- One stands on each side of a rack lane. It guides the rack and keeps a 96-well plate down while a heater presses the wells from below.
- Heights are from the deck, distances from the rail's centreline.
- Base: a deck finger 18 mm wide and 440 mm long. It has three M4 threads on its centreline, 40, 220 and 400 mm from its front end.
- Rack ribs on both sides are 5 mm thick, lie on the deck and end 4.3 mm from the centreline.
- The plate slides in with its rack. Its top is at 27 mm, and its upper body, 81.5 mm long, starts at 18.25 mm. The well openings start at 27 mm and must stay free for tips.
- The heater's lift stalls at about 2π × 0.5 N m / 0.002 m × 0.3 = 471 N, so each rail takes up to 236 N upward.
- Wiped with 70% ethanol; 300 a year.

Two jobs share one narrow finger: steering the ribs at deck level, and catching the plate's edge above them.

The foot is a T with an 8 mm stem and an 18 mm head, 5.6 mm above the deck. The ribs have 0.3 mm of play sideways and 0.6 mm upward. Two webs rise from the head and end in lips that reach 22 mm from the centreline. Each lip's underside is at 28 mm, so the plate slides in with 1 mm to spare and is then overlapped by 3.75 mm.

The webs lean outward. Between them 11 mm stays free at the bottom for the 7.6 mm screw heads and a driver. The section is symmetrical, so the same piece serves either side of the lane.

The head is weakest beside the stem, 3.4 mm thick and about 16 mm inside the load: 236 × 16 / (81 × 3.4² / 6) = 24 MPa, which 6063-T6 carries easily.

Lips and undercuts run the full 439 mm, so I extrude the section, saw it, drill three holes and anodise it.

CAD program (build123d, mm):

```python
"""Hold-down rail. The deck is z = 0, the rail's centreline x = 0; the deck finger's front end is at y = 62."""

from build123d import *

PLATE = 8
FRONT_Y = 54
DECK_Y = FRONT_Y + PLATE
GUIDE_WIDTH = 18
STEM = 8
RIB = 5
RACK_Y = (27, 502)
CLEAR = {3: 3.4, 4: 4.5, 5: 5.5, 6: 6.6}
RIGHT = (1, 0, 0)
BACK = (0, 1, 0)
UP = (0, 0, 1)
BELOW = (Align.CENTER, Align.CENTER, Align.MAX)
CUT = Mode.SUBTRACT


def grid(du, dv, at=(0, 0), nu=2, nv=2):
    return [(at[0] + du * (i - (nu - 1) / 2), at[1] + dv * (j - (nv - 1) / 2)) for i in range(nu if du else 1) for j in range(nv if dv else 1)]


def on(way, level, points=((0, 0),)):
    """Places on the face that looks along way; the points are the other two coordinates, in the order x, y, z."""
    k = [abs(v) for v in way].index(1)
    return [Location(Plane((*p[:k], level, *p[k:]), x_dir=BACK if k == 0 else RIGHT, z_dir=way)) for p in points]


GUIDE_SCREWS = grid(0, 180, (0, 282), nv=3)


def holes(spots, d, depth):
    with Locations(*spots):
        Cylinder(d / 2, depth, align=BELOW, mode=CUT)


GUIDE_HALF = [(STEM / 2, 0), (STEM / 2, RIB + 0.6), (GUIDE_WIDTH / 2, RIB + 0.6), (GUIDE_WIDTH / 2, 9)]
HOLD_DOWN_HALF = GUIDE_HALF + [(14, 28), (22, 28), (22, 31), (11.5, 31), (5.5, 9)]


def mirrored(half):
    return half + [(-u, *rest) for u, *rest in half[::-1]]


half = HOLD_DOWN_HALF

with BuildPart() as p:
    with BuildSketch(Plane.XZ.offset(-RACK_Y[1])):
        Polygon(*mirrored(half), align=None)
    extrude(amount=RACK_Y[1] - DECK_Y - 1)
    holes(on(UP, 9, GUIDE_SCREWS), CLEAR[4], 9)

result = p.part
```
